- Lies under the heads of the eight M6 screws that hold a robot's turret, an A356-T6 casting, to the output hub of its base drive.
- Datum: hub axis. Screws on Ø44, at 34° steps from 95° to 333°; the rest of the circle is empty.
- Each screw is tightened to 12 kN. Together they carry 137 N m by friction.
- Casting: Ø6.6 screw holes, and a milled seat of Ø55 round a Ø32 bore.
- A grease plug in the middle of the hub, Ø10, must stay reachable.
- It goes in through a hatch 58 mm wide.
- Screws are 20 long; the casting is 10 thick, and the hub's threads are 9 deep.
- 1,000 a year.

Directly on the casting, each Ø10 head would bear on 44 mm² round its hole: 12,000/44 = 270 MPa, too much for A356. One steel ring under all eight heads spreads this. Through 2.5 mm of thickness the load widens from Ø10 to nearly Ø15. Less what the ring's edges and the neighbouring screws take away, that leaves about 105 mm² and 114 MPa.

The ring is S355 plate, laser cut, tumbled and blackened. A flat shape with plain holes needs nothing more, and a single piece is easier to place through the hatch than eight loose washers.

The outside is Ø54.6, which drops into the Ø55 seat and passes the hatch. The bore is Ø30, so the grease plug stays open. Screw holes are Ø6.4. With 2.5 of washer and 10 of casting, the 20 mm screws enter the hub by 7.5 mm and don't reach the bottom of its threads.

The part in FreeCAD (millimetres):

```python
"""J1 hub washer."""

import math
import FreeCAD as App
import Part
from FreeCAD import Vector

HUB_WASHER_T = 2.5

out_pcd = 44
out_m = 6
pilot = 32
out_at = (95, 34, 34)
DRIVE_SCREWS = 8


def polar(r, angle):
    return r * math.cos(math.radians(angle)), r * math.sin(math.radians(angle))


def hub_circle(z):
    first, step, _ = out_at
    return [Vector(*polar(out_pcd / 2, first + k * step), z) for k in range(DRIVE_SCREWS)]


washer = Part.makeCylinder((out_pcd + out_m) / 2 + 2.3, HUB_WASHER_T)
bore = Part.makeCylinder(pilot / 2 - 1, HUB_WASHER_T)
holes = [Part.makeCylinder(out_m / 2 + 0.2, HUB_WASHER_T, p) for p in hub_circle(0)]
washer = washer.cut([bore] + holes)

result = washer
Part.show(result)
```
